- Leads 26 cables, some at 230 V, through the steel floor of an electrical enclosure, and presses a 1.5 mm rubber seal onto it. The seal grips the cables.
- Datum: the plate's centre; x to the enclosure's door, y back.
- Floor: a slot 54 wide from y −183 to 131; M4 threads at x ±36, y ±57.3 and ±172, screwed from above.
- 18 cables at y = −157.6 + 6.8n, with x 0 for even n and −14 for odd. Diameters: n 0, 4, 5: 4.2; 1 to 3: 5.7; 11: 8.5; 19: 4.7; 14 to 18 and 20 to 24: 4.3.
- Eight more, as (x, y) diameter: (17,−149) 5.5; (17,−102) 7.5; (17,24), (17,38) and (17,56) 5.7; (17,68) 4.7; (6,80) 7; (6,94) 5.5.
- Cables are pushed up from below before their ends are fitted.
- 25 a year.

Here a plate must guide cables without gripping them, since the rubber below does that. Each cable gets its own hole, 0.5 mm larger than its jacket. It can be pushed through easily, yet the rubber is backed up close to the cable and has little room to bulge.

Because the cables arrive without plugs, the holes can be plain and closed. Splitting the plate would add a joint to seal.

Polycarbonate would insulate, and its edges are kinder to a jacket than cut steel. At 4 mm, though, it is too limp to spread the pressure of eight screws over the seal. Along each side they stand 114.7 apart. A light 0.1 MPa on the 18 mm beside the slot makes 1.8 N/mm, which would bow half the plate's width by 1.8 x 114.7⁴ / (384 x 2300 x 240) = 1.5 mm between two screws, as much as the seal is thick. Such a plate would press the seal only near its screws.

So I use stainless steel, also 4 mm thick. Its modulus is 200000 MPa instead of 2300, so it bows by only 0.02 mm, and it does not feed a fire beside mains cables. It weighs 1.1 kg. Cut steel could chafe a jacket, so every edge is deburred and chamfered by 0.5 mm on both faces. At the rubber this widens the gap round each jacket from 0.25 to 0.75 mm, which is still only half the seal's thickness. The plate lies on rubber, so it is left bare, and its eight steel screws earth it to the floor.

The outline is 90 x 380, so it laps the slot by 18 at each side. All holes and the outline are cut by laser in one clamping, which keeps the 26 positions true to each other. The narrowest web, between two holes 12 apart, is 12 − (6.2 + 5.2) / 2 = 6.3 mm, and 5.3 mm at the faces, between the chamfers.

CAD program (CadQuery, mm):

```python
"""Gland plate."""

import cadquery as cq

CLEAR = {3: 3.4, 4: 4.5, 5: 5.5, 6: 6.6, 8: 9, 10: 11, 12: 12.5, 16: 16.5, 22: 22.3}  # holes for screws and panel threads
BOX_X = 535
BOX_Y = 378
BOX_L = 504
GLAND_PLATE = (90, 380)
GLAND_PLATE_AT = (101, 238)
GLAND_PLATE_T = 4
GLAND_PLAY = 0.5
GLAND_EDGE = 0.5  # chamfer of every edge, as cut steel would chafe the jackets
GLAND_SCREWS = (72, 344)
SHORT_DIN_X = -90
DEVICES = {  # rail, places along it, and width, height, depth and poles
    "Main breaker": (0, [160], (36, 85, 75, 2)), "Trip release": (0, [132.5], (18, 85, 75, 2)), "Mains filter": (0, [98], (50, 100, 75, 3)), "Branch breaker": (0, [63.5, 45, 26.5], (18, 85, 75, 2)),
    "Drive breaker": (0, [8], (18, 85, 75, 2)), "Contactor": (0, [-32.5], (45, 80, 90, 5)), "Safety relay": (0, [-75.5], (22.5, 100, 115, 4)), "Power supply": (0, [-142], (63, 125, 115, 8)),
    "Spin drive": (1, [142], (70, 135, 150, 6)), "Stepper drive": (1, [71, 32, -7], (30, 110, 100, 3)), "Motion controller": (1, [-111], (130, 100, 70, 13)),
    "Trip relay": (1, [-34], (6, 80, 94, 1)), "Terminal strip": (2, [SHORT_DIN_X], (170, 56, 48, 25)),
}
HEAD_LINES = (4, 5.7, 3.2, 3.2)


def grid(across, along=None, about=(0, 0)):
    """The corners of a screw pattern."""
    return [(about[0] + i * across / 2, about[1] + j * (along or across) / 2) for i in (-1, 1) for j in (-1, 1)]


WAYS = {  # the terminal strip from front to rear, and the nets of its three levels; like nets are bridged, and the earth blocks clamp on the rail
    "console earth": ("PE",) * 3, "monitor": ("PC_L", "PC_N", "PE"), "computer": ("PC_L", "PC_N", "PE"), "filter fan": ("FAN_L", "FAN_N", "PE"), "frame earth": ("PE",) * 3, "tub earth": ("PE",) * 3,
    "fuse": ("24V", "24V_FUSED", "GND"), "drives 1": ("24V_DRIVES",) * 3, "drives 2": ("24V_DRIVES",) * 3, "stop 1": ("S11", "S12", "START"), "stop 2": ("S21", "S22", "S34"),
    **{way: (signal, feed or "24V_FUSED", "GND") for way, signal, feed in (
        ("off", "RELAY_ON", ""), ("gauge 1", "CHAMBER_EXHAUST", ""), ("gauge 2", "CABINET_EXHAUST", ""), ("vacuum switch", "VACUUM", ""), ("left door", "GUARD_1", ""),
        ("load door", "LOAD_DOOR", ""), ("flame detector", "FLAME", ""), ("left panel", "GUARD_2", "GUARD_1"))},
    "signal tower": ("RED", "AMBER", "GREEN"), "gate switch": ("GATE_SHUT", "24V_FUSED", "GND"), "hatch": ("BAY_DOOR", "GUARD_2", "GND"), "home switch": ("HOME", "24V_FUSED", "GND"),
    "float switch": ("FLOAT", "+24V", "GND"), "dump valve": ("DUMP", "24V_FUSED", "GND"),
}
SENSOR_CABLE, PAIR_CABLE, LAMP_CABLE, CORD, BOND = ("3x0.25 PUR cable", 4.3), ("2x0.34 PUR cable", 4.3), ("4x0.25 PUR cable", 4.7), ("3x0.75 mains cable", 5.7), ("4 mm2 green-yellow flex", 4.2)
STEPPER_CABLE = ("4x0.34 screened cable", HEAD_LINES[1])
FIELD = {  # from the terminal strip: kind and diameter, and column and row in the trunk
    "console earth": (BOND, -2, 2), "monitor": (CORD, 0, 2), "computer": (CORD, -1, -1), "filter fan": (CORD, 2, -1), "frame earth": (BOND, -2, -1), "tub earth": (BOND, -2, -2),
    "off": (("14x0.34 control cable", 8.5), 0, 0.6), "vacuum switch": (SENSOR_CABLE, 2, 1.5), "left door": (SENSOR_CABLE, 0, -1), "load door": (SENSOR_CABLE, -2, 0),
    "flame detector": (SENSOR_CABLE, 1, -1), "left panel": (SENSOR_CABLE, 0, -1), "signal tower": (LAMP_CABLE, 2, 0), "gate switch": (PAIR_CABLE, -1, -1), "hatch": (SENSOR_CABLE, 1, 0),
    "home switch": (SENSOR_CABLE, -1, 0), "float switch": (PAIR_CABLE, 3, -2), "dump valve": (PAIR_CABLE, 3, -1),
}
PLUGGED = {  # from a socket of controller or drive: kind and diameter, and x, y of its hole from the machine's front left corner
    "network": (("Cat6 patch cable", 5.5), 653, 467), "valves": (("25x0.14 control cable", 7.5), 653, 514),
    "brush": (STEPPER_CABLE, 653, 640), "traverse": (STEPPER_CABLE, 653, 654), "spin": (("4x0.75 screened servo cable 600 V", 7), 642, 696), "encoder": (("8x0.14 screened twisted-pair cable", 5.5), 642, 710),
    "arm": (STEPPER_CABLE, 653, 672), "arm encoder": (("4x0.14 screened twisted-pair cable", 4.7), 653, 684),
}
GLAND_ROWS = (636, 622)  # neighbouring ways take them in turn
GLAND_AT = {
    **{way: (GLAND_ROWS[pole % 2], BOX_Y + BOX_L / 2 + middle + (pole + 0.5 - poles / 2) * width / poles)
       for pole, way in enumerate(WAYS) if way in FIELD for _, (middle,), (width, _, _, poles) in [DEVICES["Terminal strip"]]},
    **{name: (x, y) for name, (_, x, y) in PLUGGED.items()},
}
KINDS = {name: kind for name, (kind, *_) in {**FIELD, **PLUGGED}.items()}
FIELD_SIZES = {size: [name for name, (_, d) in KINDS.items() if d == size] for _, size in KINDS.values()}
GLAND_BOLTS = grid(*GLAND_SCREWS) + grid(GLAND_SCREWS[0], GLAND_SCREWS[1] / 3)


def gland_sheet(thickness, over):
    sheet = (
        cq.Workplane("XY")
        .box(*GLAND_PLATE, thickness, centered=(True, True, False))
        .edges("|Z").fillet(6)
        .faces(">Z").workplane()
        .pushPoints(GLAND_BOLTS).hole(CLEAR[4])
    )
    for size, names in FIELD_SIZES.items():
        spots = [(x - BOX_X - GLAND_PLATE_AT[0], y - BOX_Y - GLAND_PLATE_AT[1]) for x, y in map(GLAND_AT.get, names)]
        sheet = sheet.faces(">Z").workplane().pushPoints(spots).hole(size + over)
    return sheet


result = gland_sheet(GLAND_PLATE_T, GLAND_PLAY).faces("|Z").edges().chamfer(GLAND_EDGE)  # stainless steel, left bare
```
